Under a bait boat's hopper hang two flaps, and at each end of them one of these parts carries the flaps' hinge pins and a latch hook. It sits against the flat underside of the hull's roof. Take the datum there, above the middle of the hook's pivot, with y pointing away from the flaps. The pins are loose, 2.5 mm thick and 278 mm long; they lie at x = ±58 mm, 12 mm down. The flaps are 264 mm long, end at y = 0.3 and need 0.6 mm of float at each end. The hook is 16 mm wide and turns on 4 mm trunnions, 4 mm long, 2.2 mm down. Its tail reaches to y = 16, where a 6 mm plunger at y = 14 lifts it. The hull has 2.3 mm screw holes at (±18, 4) and (±50, 6). Bait puts 9 N on the hook and up to 8 N on a pin. It is always wet. 10,000 a year.

Pins and hook must keep their places relative to each other, so one moulding carries them all. Glass-filled nylon is stiff enough for loads below 10 N, and four screws hold the 2 mm plate to the roof.

The hook's trunnions drop into slots 4.25 mm wide that are open at the top. Once the part is screwed on, the roof shuts them in, so the hook needs no pin or clip. Two cheeks, 6.2 mm deep, carry these slots. Between them a window 16.5 mm wide, running to y = 17.8, leaves room for the tail and the plunger.

At each side a lug hangs down round a flap's pin. Its hole is 2.75 mm wide and 7 mm deep, and blind. With one part at each end the pins have 1.2 mm of play lengthwise and can't come out. The lugs start at y = 0.9, which gives the flaps their 0.6 mm. They are cored from above to keep the walls even, and a single slide forms both pin holes.

The model, in build123d:

```python
"""Flap bearer. Carries a hook and one end of both flap pins under the tunnel's roof, which lies at z = 0 and shuts the trunnions in. The flaps lie toward -y."""

import math
from build123d import *

WALL = 2.0  # the plate
DRAFT = 0.5  # the lugs' ends and the window
CLEAR_D = 3.4
FLANGE_Z = 157.5  # height of the roof's underside in the boat
FLAP_X = 58
FLAP_Z = FLANGE_Z - 12
FLAP_L = 264
FLAP_PIN = (2.5, 278)
FLAP_PIN_HOLE = 2.75
HOOK_Z, HOOK_OVER, HOOK_W, HOOK_PLAY, TRUNNION = FLANGE_Z - 2.2, 0.3, 16, 0.25, (4, 4)  # the pivot lies just inside the flaps' ends, so their load doesn't open the hook
BEARER_L, BEARER_PLAY, BEARER_LUG_R, BEARER_PAD, BEARER_WINDOW, BEARER_SCREWS = 10, 0.6, 3.2, (44, 27), 17.8, ((18, 4), (50, 6))
CHEEK_SIZE = (6, 8, 6.2)
UP = (Align.CENTER, Align.CENTER, Align.MIN)
SIDES = (1, -1)


def tan(angle):
    return math.tan(math.radians(angle))


def level(z):
    return Plane.XY.offset(z)


def pairs(points):
    return [(s * p[0], *p[1:]) for p in points for s in SIDES]


def pad(width, length, radius, height, draft):
    """A rounded block from z = 0, up or down, that starts at the given size and widens, or narrows if the draft is negative."""
    with BuildPart() as block:
        for z in (0, height):
            more = abs(z) * tan(draft)
            with BuildSketch(level(z)):
                RectangleRounded(width + 2 * more, length + 2 * more, radius + more)
        loft(ruled=True)
    return block.part


LUG_Y = HOOK_OVER + BEARER_PLAY + BEARER_L / 2


def trunnion_seats():
    pivot, r = FLANGE_Z - HOOK_Z, (TRUNNION[0] + HOOK_PLAY) / 2
    with BuildPart() as seats:
        with BuildSketch(Plane.YZ):
            with Locations((0, -pivot)):
                Circle(r)
                Polygon((-r, 0), (r, 0), (r + 0.1, pivot), (-r - 0.1, pivot), align=None)
        extrude(amount=HOOK_W / 2 + TRUNNION[1] + HOOK_PLAY, both=True)
    return seats.part


drop, inside = FLANGE_Z - FLAP_Z, HOOK_W / 2 + HOOK_PLAY
with BuildPart() as lug:
    with BuildSketch(Plane.XZ):
        with Locations((0, -drop)):
            Circle(BEARER_LUG_R)
            Polygon((-BEARER_LUG_R, 0), (BEARER_LUG_R, 0), (BEARER_LUG_R + 0.2, drop), (-BEARER_LUG_R - 0.2, drop), align=None)
    extrude(amount=BEARER_L / 2, both=True)
    add(pad(4 * BEARER_LUG_R, BEARER_L, 1, -2 * drop, -DRAFT), mode=Mode.INTERSECT)
with BuildPart() as bearer:
    with Locations((0, LUG_Y)):
        add(pad(2 * FLAP_X, BEARER_L - 1, 1, -WALL, -1))
    with Locations((0, (BEARER_PAD[1] - CHEEK_SIZE[1]) / 2 - 0.5)):
        add(pad(*BEARER_PAD, 3, -WALL, -1))
    with Locations(*pairs([(inside + CHEEK_SIZE[0] / 2 - 0.5, 0)])):
        add(pad(CHEEK_SIZE[0] + 1, CHEEK_SIZE[1], 0.5, -CHEEK_SIZE[2], -1))
    with Locations((0, BEARER_WINDOW - 15)):
        add(pad(2 * inside, 30, 1, -10, DRAFT), mode=Mode.SUBTRACT)
    add(trunnion_seats(), mode=Mode.SUBTRACT)
    with Locations(*pairs([(FLAP_X, LUG_Y)])):
        add(lug.part)
        add(pad(2 * BEARER_LUG_R - 3.2, BEARER_L - 4, 1, BEARER_LUG_R - drop, -1), mode=Mode.SUBTRACT)  # cores the lug
    with Locations(*(Plane((s * FLAP_X, LUG_Y - BEARER_L / 2, -drop), z_dir=(0, 1, 0)) for s in SIDES)):
        Cylinder(FLAP_PIN_HOLE / 2, (FLAP_PIN[1] - FLAP_L) / 2, align=UP, mode=Mode.SUBTRACT)
    with Locations(*pairs(BEARER_SCREWS)):
        Cylinder(CLEAR_D / 2, 3 * WALL, mode=Mode.SUBTRACT)

result = bearer.part
```
